Three planetary stages run in this fixed internal gear, one behind the other. Measure from the housing shoulder on which its front end rests.

The housing bore is 32 mm. A thrust washer lies at 10.35 mm, so the gear must end before it. Each stage has three planets of 14 teeth, module 0.6, 20° pressure angle, profile shift 0.3, orbiting at 9.3 mm round a 16-tooth sun. They run at 0 to 3, 4.65 to 6.65 and 8.3 to 10.3 mm. Over 0.2 mm at each end their teeth are lower and thinner. The front planets are hardened steel and push with about 80 N each at stall. Total reaction is then 4.3 N m, and the gear must not turn in the zinc housing.

A 26 mm carrier has to pass through from the rear at assembly, and planets are slid in the same way. The teeth run in grease. Quantity: 50,000 a year.

Sun and planets fix the count: 16 + 2 × 14 = 44 teeth. All three stages use the same tooth, so it runs straight through and one broach cuts it in a turned C45 tube.

At the front stage, 80 N on 2.6 mm of full-height planet tooth gives 80 / (2.6 × 0.6 × 0.35) = 147 MPa. C45 bears that without hardening, which would distort a ring only 1.6 mm thick behind the tooth roots.

The tooth tips lie on 26.3 mm, which lets the 26 mm carrier through. The outside is knurled to 32.06 mm, 0.06 mm over the bore, and bites into the zinc against the 4.3 N m. Its edges are broken by 0.3 mm so that it starts straight.

The length is 10.2 mm, just short of the washer. A cone at the rear end leads the planets into mesh.

CAD program (FreeCAD, mm):

```python
"""Ring gear. The knurl is not drawn: the outside is a plain cylinder over its crests."""

import FreeCAD as App
import Part
from FreeCAD import Vector
from math import acos, cos, degrees, pi, radians, sin, tan

HOUSING_L = 25
PILOT_H = 1.6
LEAD_IN = 0.3
BUSH_L = 8
SHIM_T = 0.3
END_FLOAT = 0.1
MODULE, PRESSURE_ANGLE = 0.6, 20
RING_TEETH = 44
RING_SHIFT = 0.85
BACKLASH = 0.04
RING_D, RING_TIP_D, RING_ROOT_D, RING_PRESS = 32, 26.3, 28.8, 0.06
STAGE_GAP = 0.05  # at each sun's end and at the thrust washer; the ring ends three of these short of the washer
OUTPUT_CARRIER_T = 2.5
CARRIER_HUB_L = 1
THRUST_T = 0.25
SPIGOT_L = 4.1
BUSH_END_AT = BUSH_L - PILOT_H
SEAT_AT = BUSH_END_AT + SHIM_T + END_FLOAT
CARRIER_3_AT = SEAT_AT + CARRIER_HUB_L
RING_AT = CARRIER_3_AT + OUTPUT_CARRIER_T
THRUST_AT = HOUSING_L - SPIGOT_L - THRUST_T
RING_L = THRUST_AT - RING_AT - 3 * STAGE_GAP


def polar(radius, angle):
    return Vector(radius * cos(radians(angle)), radius * sin(radians(angle)), 0)


def spline(points):
    curve = Part.BSplineCurve()
    curve.interpolate(points)
    return curve.toShape()


def flank(teeth, shift, thinning, low, high, steps=5):
    """(radius, degrees from the tooth's middle) along an involute flank."""
    alpha = radians(PRESSURE_ANGLE)
    pitch_r = MODULE * teeth / 2
    half = (MODULE * (pi / 2 + 2 * shift * tan(alpha)) - thinning) / (2 * pitch_r) + tan(alpha) - alpha
    radii = [low + (high - low) * (k / steps) ** 1.5 for k in range(steps + 1)]
    rolls = [acos(pitch_r * cos(alpha) / r) for r in radii]
    return [(r, degrees(half - tan(roll) + roll)) for r, roll in zip(radii, rolls)]


def toothed(teeth, side, crest_r, floor_r, first=0):
    """Teeth with the flank `side`, an arc over each crest and an arc through each floor."""
    pitch = 360 / teeth
    (low, low_angle), (high, high_angle) = side[0], side[-1]
    edges = []
    for middle in [first + k * pitch for k in range(teeth)]:
        edges += [
            spline([polar(r, middle - angle) for r, angle in side]),
            Part.Arc(polar(high, middle - high_angle), polar(crest_r, middle), polar(high, middle + high_angle)).toShape(),
            spline([polar(r, middle + angle) for r, angle in reversed(side)]),
            Part.Arc(polar(low, middle + low_angle), polar(floor_r, middle + pitch / 2), polar(low, middle + pitch - low_angle)).toShape(),
        ]
    return Part.Face(Part.Wire(edges))


def ring_flank(steps=5):
    return flank(RING_TEETH, RING_SHIFT, -BACKLASH, RING_TIP_D / 2, RING_ROOT_D / 2 - 0.1, steps)


ring = Part.makeCylinder((RING_D + RING_PRESS) / 2, RING_L)
ring = ring.makeChamfer(LEAD_IN, [e for e in ring.Edges if isinstance(e.Curve, Part.Circle)])
spaces = toothed(RING_TEETH, ring_flank(), RING_ROOT_D / 2, RING_TIP_D / 2, first=180 / RING_TEETH)
ring = ring.cut(spaces.extrude(Vector(0, 0, RING_L)))

# leads the planets in
lead_in = Part.makeCone(RING_TIP_D / 2 - 1, RING_TIP_D / 2 + LEAD_IN, 1 + LEAD_IN, Vector(0, 0, RING_L - 1 - LEAD_IN))
lead_in.rotate(Vector(0, 0, 0), Vector(0, 0, 1), 180 / RING_TEETH)  # puts the cone's seam in a tooth space
ring = ring.cut(lead_in)

result = ring
Part.show(result)
```
